This is the core of a small robot's drive wheel; two go in each robot, 200,000 a year. Measure along the axle from the wheel's mid-plane, outboard positive. A 4 mm steel axle, knurled near its end, comes in from outboard and ends at −5.4. The gear case beside the wheel has its face at +8, with a bush 7.4 mm in diameter that stands out to +5. A soft tyre of 60 mm outside diameter and 14 mm width is to be moulded straight onto the hub. On the inboard side a wall stands at −10. The wheel carries 5.7 N and up to 0.15 N m, and runs among hair and dust that must not wind onto the axle.

The hub has to grip a knurl and survive a second moulding, so it is PA6, injection-moulded, with a 52 mm rim.

The bore is blind. The axle is pressed in until it meets the floor, which sets the wheel's position without a gauge. Only the inner 6.5 mm grips, at 3.93 mm; the rest is 4.15 mm or wider and guides the axle in.

Against hair, a skirt round the boss reaches to +7.4. It covers 2.4 mm of the bush and leaves 0.6 mm to the case, so a hair has to turn two corners to reach the axle.

Eight ribs of 1.4 mm join skirt and rim over a 1.8 mm disc that carries the boss and closes the inboard side. Eight small keys on the rim lock the tyre: 0.15 N m at 26 mm is 5.8 N, shared among them. A flange at the inboard edge backs the tyre.

The part in FreeCAD (millimetres):

```python
"""Wheel hub."""

import math
import FreeCAD as App
import Part
from FreeCAD import Vector

DRAFT = 0.6
PRESS = 0.07
WHEEL_W = 14.0
WHEEL_X = 102.0
HUB_D = 52.0
CASE_X = 110.0
AXLE_D = 4.0
AXLE_X = 96.6


def tan(degrees):
    return math.tan(math.radians(degrees))


def pad(radius, length, width, z0, z1, draft=DRAFT):
    """Eight radial bars centred at radius, from z0 up to z1; they narrow toward z1 by the draft."""
    x0, x1, y = radius - length / 2, radius + length / 2, width / 2
    inset = (z1 - z0) * tan(draft)
    # a wedge narrows along y, so it is stood upright
    bar = Part.makeWedge(x0, z0, -y, -y + inset, x0 + inset,
                         x1, z1, y, y - inset, x1 - inset)
    bar.rotate(Vector(0, 0, 0), Vector(1, 0, 0), 90)
    return [bar.rotated(Vector(0, 0, 0), Vector(0, 0, 1), i * 45) for i in range(8)]


def post(d, z0, z1, draft=DRAFT):
    """Round post of diameter d at z1, widening toward z0 by the draft."""
    tip, root, height = d / 2, d / 2 + abs(z1 - z0) * tan(draft), abs(z1 - z0)
    base = Vector(0, 0, min(z0, z1))
    if not draft:
        return Part.makeCylinder(tip, height, base)
    return Part.makeCone(*((root, tip) if z1 > z0 else (tip, root)), height, base)


def lead_in(d, z, way, size=0.3):
    """A chamfer at the mouth of a hole that runs from z along way."""
    return post(d - 0.2, z - way * 0.1, z + way * (size + 0.1), 45)


def turned(*corners):
    """Revolves a profile of (radius, height) corners about the z axis."""
    points = [Vector(r, 0, z) for r, z in corners]
    face = Part.Face(Part.makePolygon(points + points[:1]))
    return face.revolve(Vector(0, 0, 0), Vector(0, 0, 1), 360)


HUB_FLANGE, HUB_GRIP = 1.2, 6.5

half, boss_top = WHEEL_W / 2, CASE_X - WHEEL_X - 3.3
hub = turned((0, -half), (HUB_D / 2 + 1, -half), (HUB_D / 2 + 1, HUB_FLANGE - half), (HUB_D / 2 + 0.15, HUB_FLANGE - half), (HUB_D / 2 - 0.15, half),
             (HUB_D / 2 - 1.7, half), (HUB_D / 2 - 2, 1.8 - half), (0, 1.8 - half))
corner = [e for e in hub.Edges if isinstance(e.Curve, Part.Circle) and abs(e.Curve.Radius - (HUB_D / 2 - 2)) < 1e-4]
hub = hub.makeFillet(0.8, corner)

spokes = pad(HUB_D / 4 + 1, HUB_D / 2 - 4, 1.4, 1.8 - half, boss_top - 1.5)
hub = hub.fuse(spokes).removeSplitter()
hub = hub.fuse(post(12.6, 1.8 - half, half + 0.4, 1)).removeSplitter()  # skirt against hair
hub = hub.cut(post(10, half + 0.4, 1.8 - half, 1))
hub = hub.fuse(post(7.2, 1.8 - half, boss_top, 1)).removeSplitter()
seat = AXLE_X - WHEEL_X + HUB_GRIP
hub = hub.cut(post(AXLE_D - PRESS, seat, AXLE_X - WHEEL_X, 0))  # blind: the wheel is pressed until the axle meets its floor
hub = hub.cut(post(AXLE_D + 0.15, boss_top, seat, 1))
hub = hub.cut(lead_in(AXLE_D + 0.25, boss_top, -1))
keys = pad(HUB_D / 2, 1.6, 1.4, HUB_FLANGE - half, half - 3)  # the tyre is moulded round them
hub = hub.fuse(keys).removeSplitter()

result = hub
Part.show(result)
```
